- Shell of a robot-arm joint; 180 a year.
- Datum: the joint's output end; mm along its axis.
- Output bearing: 90 outside, to 19; its clamp ring seats at 5, with eight M3 on 102. Gear ring: 85, turning, to 37, and its screw heads to 41. The gear's fixed cup, 63 across, bolts up at 58 with eight M5 on 40 and a 50 pilot.
- Shaft seal: 32 × 4, ending at 66. Motor stator: 85 outside, 72 to 88, windings from 67.
- Bearing plate: seats at 95, four M3 on 94. Circuit board: 102 across, at 128. Cap: 106 skirt, closes at 142, three radial M3 at 135.5.
- Next link: an 84 spigot, 13 long, square to the axis at 68, its mouth 72 out, eight radial M5; a 3 mm dowel in the port, 62.5 out on the output side, clocks it. Leads pass from there to the board through a way 14 wide.
- 200 Nm peak. Dust, splashes.

A barrel with a side port wastes metal if milled: a block weighs 5.4 kg, and the part about 1.7. At 180 a year a sand-cast A356 blank with machined seats is the better way, and a pattern is cheap. The port blends into the barrel with a 3 mm radius.

The barrel is 114 mm outside, which leaves 4 mm of wall round the board's room. Bores step down from both ends to a bulkhead 8 mm thick, so every seat can be reached by a plain tool. That bulkhead holds the gear's cup. At 200 Nm and a friction of 0.15 each M5 needs about 8.3 kN, some 70% of what a 12.9 screw gives, so two pins back them up.

The port is 102 mm across, with 9 mm of wall for countersunk screws. Behind it a 30 mm well turns the leads toward the board. It stops 45 mm from the axis, which leaves 2.5 mm to the stator's bore.

CAD program (CadQuery, mm):

```python
"""Large housing."""

import math
import cadquery as cq

RING_T = 5
CAP_SCREW_AT = 6.5
PLATE_RIM = 3
NOTCH_W = 14  # of the cable way in housing, rear plate and board: a lead passes with its plug on
CAP_LEAD = (0.6, 30)

d, end, blend, screws = 114, 142, 3, 8
port_z, port_face, port_d, spigot_d, socket = 68, 72, 102, 84, 13
radial_at = 7
clamp, clamp_pcd = (3, 12), 102
cup_pcd = 40
bulkhead = (58, 66)
step, room_d = 95, 106
pillar_pcd = 94
well = (30, 45)

PITCH = {3: 0.5}
CLEARANCE = {3: 3.4, 5: 5.5}
PRESS = 0.02
PIN_COLLAR, PIN_COLLAR_T, PIN_COLLAR_PLAY = {4: 5}, 1, 0.2  # its collar lies in a counterbore under the piece that it locates, so it can't work out
RADIAL_SEAT = 0.4
CLOCK_D = 3
CLOCK_AT = 3.5


def revolved(points):
    """A drill bit from its half section (r, z); its mouth lies at z = 0."""
    return cq.Workplane("XZ").polyline(points).close().revolve(360, (0, 0, 0), (0, 1, 0)).val()


def plain(hole_d, depth):
    return revolved([(0, 0.2), (hole_d / 2, 0.2), (hole_d / 2, -depth), (0, -depth)])


def tapped(m, depth):
    """A blind thread, with its core hole and the drill's point."""
    r, core = m / 2, (m - PITCH[m]) / 2
    drill_depth = depth + round(1.5 * PITCH[m] + 0.3, 1)
    return revolved([(0, 0.2), (r, 0.2), (r, -depth), (core, -depth), (core, -drill_depth),
                     (0, -drill_depth - core * math.tan(math.radians(31)))])


def pin_seat(pin, depth):
    r, collar, seat = (pin - PRESS) / 2, (PIN_COLLAR[pin] + PIN_COLLAR_PLAY) / 2, PIN_COLLAR_T + PIN_COLLAR_PLAY
    return revolved([(0, 0.2), (collar, 0.2), (collar, -seat), (r, -seat), (r, -depth), (0, -depth)])


def countersunk(m, depth, seat):
    r, head = CLEARANCE[m] / 2, round(2.24 * m + 2 * seat, 2) / 2
    return revolved([(0, 0.2), (head + 0.2, 0.2), (r, r - head), (r, -depth), (0, -depth)])


def turn(axis, angle):
    return cq.Location((0, 0, 0), axis, angle)


def bolt_circle(pcd, count, z, start=0, under=False):
    return [turn((0, 0, 1), start + 360 * k / count) * cq.Location((pcd / 2, 0, z)) * turn((1, 0, 0), 180 if under else 0)
            for k in range(count)]


def radial(across, count, z, start=0):
    return [turn((0, 0, 1), start + 360 * k / count) * cq.Location((across / 2, 0, z)) * turn((0, 1, 0), 90)
            for k in range(count)]


# The outside: the barrel, and the side port that blends into it
side_port = (
    cq.Workplane(cq.Plane(origin=(port_face, 0, port_z), xDir=(0, 0, -1), normal=(1, 0, 0)))
    .circle(port_d / 2)
    .extrude(-port_face)
)
body = (
    cq.Workplane(cq.Plane(origin=(0, 0, RING_T), xDir=(-1, 0, 0), normal=(0, 0, 1)))
    .circle(d / 2)
    .extrude(end - RING_T)
    .union(side_port)
    .edges("%BSPLINE")
    .fillet(blend)
)

# The bores, with lead-ins for bearing, seal, stator and the cap's O-ring
front, back = bulkhead
lead, angle = CAP_LEAD
bores = (
    cq.Workplane("XZ")
    .polyline([
        (0, RING_T), (45.5, RING_T), (45, RING_T + 0.5), (45, 19),
        (43, 19), (43, 43),
        (34, 43), (34, front - 1),
        (25, front - 1), (25, front),
        (13.5, front), (13.5, back - 4),
        (16, back - 4), (16, back - 0.5), (16.5, back),
        (41.5, back), (41.5, 72),
        (42.5, 72), (42.5, step - 0.5), (43, step),
        (room_d / 2, step), (room_d / 2, end - lead / math.tan(math.radians(angle))), (room_d / 2 + lead, end),
        (0, end),
    ])
    .close()
    .revolve(360, (0, 0, 0), (0, 1, 0))
)
body = body.cut(bores)

# The port's socket
socket_room = (
    cq.Workplane("XZ", origin=(port_face, 0, port_z))
    .polyline([(0, 0), (0, spigot_d / 2 + 0.5), (-0.5, spigot_d / 2), (-socket, spigot_d / 2), (-socket, 0)])
    .close()
    .revolve(360, (0, 0, 0), (1, 0, 0))
)
body = body.cut(socket_room)

# the cables turn in this well, and run along the slot to the board's room
slot_l = step + PLATE_RIM - port_z
cable_way = (
    cq.Workplane("YZ", origin=(well[1], 0, port_z))
    .circle(well[0] / 2)
    .extrude(port_face)
    .pushPoints([(0, slot_l / 2)])
    .slot2D(slot_l + NOTCH_W, NOTCH_W, 90)
    .extrude(port_face)
)
body = body.cut(cable_way)

# The screw and pin holes
half = 180 / screws
mouth = cq.Location((port_face, 0, port_z)) * turn((0, 1, 0), 90)
port_wall = (port_d - spigot_d) / 2
clamp_thread = round(clamp[1] - (RING_T - clamp[0]) + 1.5 * PITCH[clamp[0]] + 0.1, 1)
holes = [
    (tapped(clamp[0], clamp_thread), bolt_circle(clamp_pcd, screws, RING_T, half, True)),
    (plain(5, back - front), bolt_circle(cup_pcd, screws, front, 0, True)),
    (pin_seat(4, back - front), bolt_circle(cup_pcd, 2, front, half, True)),
    (tapped(3, 6), bolt_circle(pillar_pcd, 4, step, 45)),
    (countersunk(3, (d - room_d) / 2 + 0.2, RADIAL_SEAT), radial(d, 3, end - CAP_SCREW_AT, 60)),
    (countersunk(5, port_wall + 0.3, RADIAL_SEAT), [mouth * place for place in radial(port_d, screws, -radial_at, half)]),
    # For the dowel that stands into a socket and clocks its spigot
    (plain(CLOCK_D - PRESS, port_wall + 0.1), [mouth * place for place in radial(port_d, 1, CLOCK_AT - socket)]),
]
for bit, places in holes:
    for place in places:
        body = body.cut(cq.Workplane(obj=bit.moved(place)))

result = body
```
